- Carries one end of a swinging freezer door handle, and houses the pusher that prises the door open. 4,000 a year.
- Datum, mm: u outward from the door's edge face, f forward from its front face, w from the bracket's mid-height.
- Door edge: f 0 to −44. It has M4 threads at (f −13, w 11.3) and (f −29, w −11.3).
- Lever: turns on a 5 × 36 pin, parallel to w, at u −10, f 54. Its hub is 30.9 high with a 12 mm radius; its arm leaves inboard. It swings 30° and must be stopped at both ends.
- Pusher: 10 wide, slides 6.4 rearward along the door edge, u 2.2 to 6.3.
- Return spring: 8 mm across, axis u −5, bearing at f 3; 16 N.
- A separate lid, 1.5 thick, closes the outer side. Two 3.5 mm screws from inboard hold its posts at (f 35, w 10) and (f 10, w −10), and its 3 mm peg sits at (f −33, w 11).
- Room outward: u 10.
- Worst load: 480 N forward on the pin.

The bracket needs thin walls, a guide, stops and a pivot in one small body, with 480 N on the pin. Zinc die casting gives all of these with little machining.

I lay the mould's pull along u. Every deep pocket then opens sideways, with 0.6° of draft, and no slides are needed. The pivot hole runs across the pull, so it is drilled afterwards.

The walls that hold the pin are about 2.4 mm thick, and the 36 mm pin bears on 2.0 mm of each. Bearing pressure is 480 / (2 × 5 × 2.0) = 24 MPa, which zinc carries easily.

On the door's edge the casting is 8 mm thick in all: a 2 mm floor under the screws, the pusher's space and a recess for the lid. The pusher runs in a 10.5 mm slot. The wall behind the spring is 2.8 mm thick. Two blocks in the lever's path stop its heel at 30°.

The lever window's outer front corner has a 4 mm radius. Left sharp, it would run into the 7.5 mm rounding outside it, and the wall there would come down to nothing over some 32 mm of height. The radius leaves 1.4 mm of wall and still clears the heel.

The part in build123d (millimetres):

```python
"""Handle bracket, placed as on the door: the edge face is x = -297, the front face y = -60.
u runs toward -x, f toward -y, and w is z."""

from math import radians, tan
from build123d import *

SEAM = 0.2
DRAFT = 0.6
WALL = 2.5
DOOR_HALF = 297
DOOR_Y = -60
DOOR_BACK = -16
BAR_T = 12
BRACKET_X = -305
BRACKET_H = 37
FULCRUM = Vector(-287, -114)
STROKE = 6.4
BRACKET_SCREWS, COVER_SCREWS, BRACKET_PEG = [(-47, 11.3), (-31, -11.3)], [(-95, 10), (-70, -10)], (-27, 11)
X, Y, Z = Vector(1, 0, 0), Vector(0, 1, 0), Vector(0, 0, 1)
CUT = Mode.SUBTRACT
SIDES = (-1, 1)


def span(half, middle=0):
    return middle - half, middle + half


def facing(at, way):
    """A place whose z axis points the given way."""
    return Plane(at, x_dir=Y if abs(way.X) > 0.5 else X, z_dir=way).location


def block(x, y, z, along="z", r=0, taper=0, mode=Mode.ADD):
    """A rectangle, extruded from the first limit of one axis to the second."""
    k = "xyz".index(along)
    (start, end), u, v = ((x, y, z) * 2)[k:k + 3]
    n, a, b = ((X, Y, Z) * 2)[k:k + 3]
    plane = Plane(n * start + a * sum(u) / 2 + b * sum(v) / 2, x_dir=a, z_dir=n * (end - start))
    with BuildPart() as pad:
        with BuildSketch(plane):
            size = abs(u[1] - u[0]), abs(v[1] - v[0])
            RectangleRounded(*size, r) if r else Rectangle(*size)
        extrude(amount=abs(end - start))
        if taper:
            draft(pad.faces().filter_by(plane, reverse=True), plane, taper)
    add(pad.part, mode=mode)


def rods(places, way, d, length, taper=0, mode=Mode.ADD):
    seat = (Align.CENTER, Align.CENTER, Align.MIN)
    with Locations([facing(at, way) for at in places]):
        if taper:
            Cone(d / 2, d / 2 - length * tan(radians(taper)), length, align=seat, mode=mode)
        else:
            Cylinder(d / 2, length, align=seat, mode=mode)


def holes(places, way, d, length, taper=0):
    rods(places, way, d, length, taper, CUT)


def on_z(z, places):
    return [(x, y, z) for x, y, *_ in places]


HANDLE_Y, LID_X, BED_X = FULCRUM.Y - BAR_T, BRACKET_X + 1.5, -DOOR_HALF - 2
HEEL = Vector(-11, -6.5)
HEEL_R = 2.5
HEEL_Y = FULCRUM.Y + HEEL.Y + HEEL_R
drilled = True

z, inner = span(BRACKET_H / 2), FULCRUM.X + BAR_T
with BuildPart() as bracket:
    block((-DOOR_HALF, inner), (HANDLE_Y, DOOR_Y - SEAM), z, "x", 0, DRAFT)
    block((-DOOR_HALF, BRACKET_X), (HANDLE_Y, DOOR_BACK), z, "x", 0, DRAFT)
    for end, r in ((0, 7.5), (-1, BAR_T)):
        fillet(bracket.edges().filter_by(Axis.Z).group_by(Axis.X)[end].sort_by(Axis.Y)[0], r)
    block((BRACKET_X, LID_X), (HEEL_Y - 0.3, 0), z, mode=CUT)
    block((BRACKET_X, inner - WALL), (HEEL_Y - 0.3, -63), span(15.7), "x", 0, DRAFT, CUT)
    block((BRACKET_X, BED_X), (-70, DOOR_BACK - WALL), span(15.7), "x", 0, DRAFT, CUT)
    with BuildPart(mode=CUT) as window:  # for the lever
        block((inner, LID_X), (HEEL_Y - 2 * HEEL_R - 0.3, -100), span(16.1), "x", 0, DRAFT)
        fillet(window.edges().filter_by(Axis.Z).group_by(Axis.X)[0].sort_by(Axis.Y)[0], 4)  # leaves 1.4 of wall inside the outer rounding
    block((inner, FULCRUM.X - 8.5), (HANDLE_Y - 1, HEEL_Y), span(16.1), "x", 0, DRAFT, CUT)
    for s in SIDES:  # lever stops
        block((LID_X, -DOOR_HALF), (HEEL_Y + STROKE - 0.05, -106), (s * 12, s * 17), "x", 0, DRAFT)
    block((BED_X, LID_X), (-62, DOOR_BACK - 1), span(6.9), "x", 0, DRAFT)
    rods([(BED_X, *BRACKET_PEG)], -X, 10, BED_X - LID_X, DRAFT)
    block((LID_X, BED_X), (-70, 0), span(5.25), "x", 0, DRAFT, CUT)  # pusher guide
    holes([(LID_X, *BRACKET_PEG)], X, 3.4, 4.5, 2)
    holes([(inner - WALL, *at) for at in COVER_SCREWS], X, 4.2, WALL, 3)
    holes([(BED_X, *at) for at in BRACKET_SCREWS], X, 4.7, 2, 3)
    if drilled:
        holes(on_z(z[0], [FULCRUM]), Z, 5, BRACKET_H)

result = bracket.part
```
